A steel strip, 0.16 × 30 mm, curls by itself to a radius of 14 mm. Wound backward in 40 turns on this spool, it drives a rotisserie with 0.3 N m, or 0.33 fully wound; its strain must stay below 1 %. Heights are from the face that the strip's edge lies on. The spool is carried and wound by a 10 mm hexagon shaft from −7 to 28.2. It drives a pawl, 2 mm thick, at −7.65 to −5.65, pivoted 24.5 mm from the axis with its nose 22 mm from the pivot; the pawl's rivet reaches up to −2.1, and a wheel turns at −7.7. A sprung lever at 28.3 to 30.3 rides on the strip and must catch in the bare spool at run-down. The strip's end is annealed and takes an M3 screw. A neighbouring spool's rim, 38 mm across, turns 47.5 mm away. A 16 mm bush flange reaches down to 28.4. It runs dry at 300 °C; 20,000 a year.

A drum of 42 mm gives a strain of 0.08 × (1/14 + 1/21) = 0.95 %. Forty turns add 6.4 mm, to a radius of 27.4. The rim of 56 mm still guides the last turn and clears the neighbour by 0.5 mm.

Drum, rim and ratchet in one piece suit pressed and sintered stainless steel, passivated. The drum is hollow with 4 mm walls, more than an eighth of its 30 mm height, and the bush's flange fits inside it. A hub 12 mm high and the ratchet give the hexagon 19.5 mm of length.

Twelve ratchet teeth, 6 mm high, hold the rim above the pawl's rivet. At about 10 mm radius the pawl takes some 33 N.

A notch 2.5 mm deep runs the drum's full height. The lever drops into it when the strip has left, and the strip's end is screwed to its floor, below the turns that cover it. The notch's curve, of 10.5 mm radius, would strain the curled strip by 0.08 × (1/14 + 1/10.5) = 1.33 %, so the annealing must reach 11 mm past the screw, where the end takes a lasting bend. The M3 hole is drilled and tapped after sintering.

CAD program (CadQuery, mm):

```python
"""Drive spool."""

from math import cos, hypot, radians, sin, sqrt
import cadquery as cq

HEX = 10
DRIVE_D, DRIVE_RIM, DRIVE_HUB = 42, 56, (18, 12)  # the hub's diameter and height
RIM_T, DRUM_H, DRUM_WALL, NOTCH = 1.5, 30, 4, 2.5
BAND_SCREW = (DRIVE_D / 2 - NOTCH, 3.6, DRUM_H / 2)  # M3, in the floor of the notch and below the turns that cover it
RATCHET_TEETH, RATCHET_TIP, RATCHET_ROOT, RATCHET_H = 12, 11.5, 9, 6


def polar(radius, angle, about=(0, 0)):
    return about[0] + radius * cos(radians(angle)), about[1] + radius * sin(radians(angle))


def drum(diameter):
    """A drum's section: a notch for the stop lever, whose floor runs out in a curve."""
    radius = diameter / 2
    floor = radius - NOTCH
    curve = diameter / 4
    x = floor - curve  # the centre of the curve
    y = sqrt((radius - curve) ** 2 - x**2)
    scale = radius / (radius - curve)
    return (
        cq.Workplane("XY")
        .moveTo(radius, 0)
        .lineTo(floor + 0.5, 0)
        .tangentArcPoint((floor, 0.5), relative=False)
        .lineTo(floor, y)
        .tangentArcPoint((x * scale, y * scale), relative=False)
        .threePointArc((-radius, 0), (radius, 0))
        .close()
    )


def spool(diameter, rim, hub, hub_h):
    """A hollow drum and a hub on a rim; z = 0 is the face that the spring lies against."""
    hollow = drum(diameter).offset2D(-DRUM_WALL).extrude(DRUM_H)
    return (
        drum(diameter)
        .extrude(DRUM_H)
        .cut(hollow)
        .union(cq.Workplane("XY").circle(hub / 2).extrude(hub_h))
        .union(cq.Workplane("XY").circle(rim / 2).extrude(-RIM_T))
    )


def ratchet():
    points = [polar(r, 360 / RATCHET_TEETH * i) for i in range(RATCHET_TEETH) for r in (RATCHET_TIP, RATCHET_ROOT)]
    return (
        cq.Workplane("XY")
        .polyline(points)
        .close()
        .extrude(-(RATCHET_H + RIM_T))
        .edges("|Z")
        .filter(lambda e: hypot(e.Center().x, e.Center().y) > RATCHET_TIP - 0.1)
        .fillet(0.3)
    )


bore = cq.Workplane("XY").polygon(6, (HEX + 0.1) / cos(radians(30))).extrude(DRUM_H, both=True)
screw = cq.Workplane("YZ", origin=BAND_SCREW).circle(1.5).extrude(-(DRUM_WALL + 1))

result = spool(DRIVE_D, DRIVE_RIM, *DRIVE_HUB).union(ratchet()).cut(bore).cut(screw)
```
